An electrical enclosure of about 10 kg hangs beside a travelling hoist, held by four M10 bolts at the corners of a 120 x 224 mm rectangle. A gearmotor has to lie behind it, so the enclosure's back must stand 106 mm from the steel arm that carries it. Ballast plates fill the first 40 mm from the arm. This part keeps the remaining distance round each bolt, and passes the bolt's clamping force from the enclosure's 2 mm sheet to the ballast. Expect jolts from travelling, dust and some spray. Yearly need: 2,400, four to a hoist.

The gap left is 106 - 40 = 66 mm, and that is the length. A plain tube round each bolt does the job; a bracket would need bending and welding for nothing more.

I take steel tube of 25 mm with a 7 mm wall. Its 11 mm bore passes the M10 bolt with 1 mm to spare and keeps the tube roughly central. The section is 396 mm², so even a full M10 preload of about 27 kN gives 68 MPa, well within S235. The thick wall also gives the enclosure's thin sheet a broad ring to bear on.

The tube is sawn to length and tumbled to take off the burrs. It has no fit and no thread, so it is painted all over without masking.

The part in CadQuery (millimetres):

```python
"""Box spacer."""

import cadquery as cq

ARM_Y = 104
ARM_T = 8
BALLAST = (160, 274, 20)
BALLAST_PLATES = 2
BOX_SPACER = (25, 7)
FAN_BOX_Y, GEAR_BOX_Y = -218, ARM_Y + ARM_T


def make_tube(d, wall, length):
    return cq.Workplane("XY").circle(d / 2).circle(d / 2 - wall).extrude(length)


BOX_SPACER_L = -GEAR_BOX_Y - FAN_BOX_Y - BALLAST_PLATES * BALLAST[2]

result = make_tube(*BOX_SPACER, BOX_SPACER_L)
```
